The job here is to carry a button's push down the centre of a hardness tester and open the collet that holds the cocked impact body. Datum is the collet's holding face, rearward positive.

The collet has a throat 1.3 mm in diameter from 4.0 to 4.6, flaring to 3 mm behind. It lets go when the throat is forced open to about 1.7. Behind it the way is a 2.2 mm bore in a tube that slides back and forth over the pin by 27.5 mm. The button's front face is at 92.3, tapped M2 x 0.4 for 5.5 mm; it moves forward 1.6. Release should come at around 1.1, with a thrust near 1.3 N.

The body's tail normally ends at 1.4. After a careless loading the 5.45 g body runs back, and the pin's tip must stop it at 3.1, before the collet takes the blow. It works dry, and we need 3,000 a year.

A long thin pin that takes blows on its tip and rubs on the collet should be hard, so I use 420 stainless, hardened to 48 HRC. Drawn 2 mm stock fits the 2.2 bore as it comes, and only the ends are turned.

The tip starts at 3.1 to catch the body, and the pin screws 4.5 mm into the button, so it is 93.7 long. The first 1.3 mm is 1.1 across and stands in the throat with 0.1 all round, leaving the collet closed at rest. Then a cone grows to 2 mm over 2 mm of length. It touches the throat after about 0.25 of travel and has opened it to 1.7 after 1.1, which leaves 0.5 of the button's movement in hand. The slope is gentle, 0.45 mm of diameter per millimetre, to keep the thrust low.

The rear end has an M2 x 0.4 thread, so the tip's position can be set before it is locked.

The model, in CadQuery:

```python
"""Release pin. Z runs rearward from the pin's tip, which rests 3.1 behind the collet's holding face."""

import cadquery as cq

SLOT_X = 62
SEAT_RIB_X = 141.5
RING_LIP = 1.5
SLIDER_X = 89.5
STROKE = SLIDER_X - SLOT_X
EDGE = 0.3
BODY_L = 18.5
ANCHOR_FLANGE_L = 1
ANCHOR_NECK_L = 3.5
ANCHOR_HEAD_L = 1.4
HOOK_Z = 1
SCREWED_IN = 4.5
OVERTRAVEL, OVERRUN = 0.8, 1.7  # of the hooks past the anchor's head; of the cocked body back to the release pin, which spares the jaws a blow
COCKED = STROKE - OVERTRAVEL
BODY_X = RING_LIP + COCKED  # the body stands cocked
ANCHOR_X = BODY_X + BODY_L
COLLET_X = ANCHOR_X + ANCHOR_FLANGE_L + ANCHOR_NECK_L - HOOK_Z
RELEASE_TRAVEL = 1.6
RELEASE_X = SEAT_RIB_X + RELEASE_TRAVEL + 0.4
PIN_D = 2
PIN_TIP_D = 1.1
PIN_TIP_L = 1.3
PIN_CONE_L = 2
PIN_X = COLLET_X + HOOK_Z + ANCHOR_HEAD_L + OVERRUN
PIN_L = RELEASE_X + SCREWED_IN - PIN_X


pin = (
    cq.Workplane("XZ")
    .polyline([
        (0, 0),
        (PIN_TIP_D / 2, 0),
        (PIN_TIP_D / 2, PIN_TIP_L),
        (PIN_D / 2, PIN_TIP_L + PIN_CONE_L),
        (PIN_D / 2, PIN_L),
        (0, PIN_L),
    ])
    .close()
    .revolve(360, (0, 0), (0, 1))
    .faces(">Z")
    .edges()
    .chamfer(EDGE)
)

result = pin
```
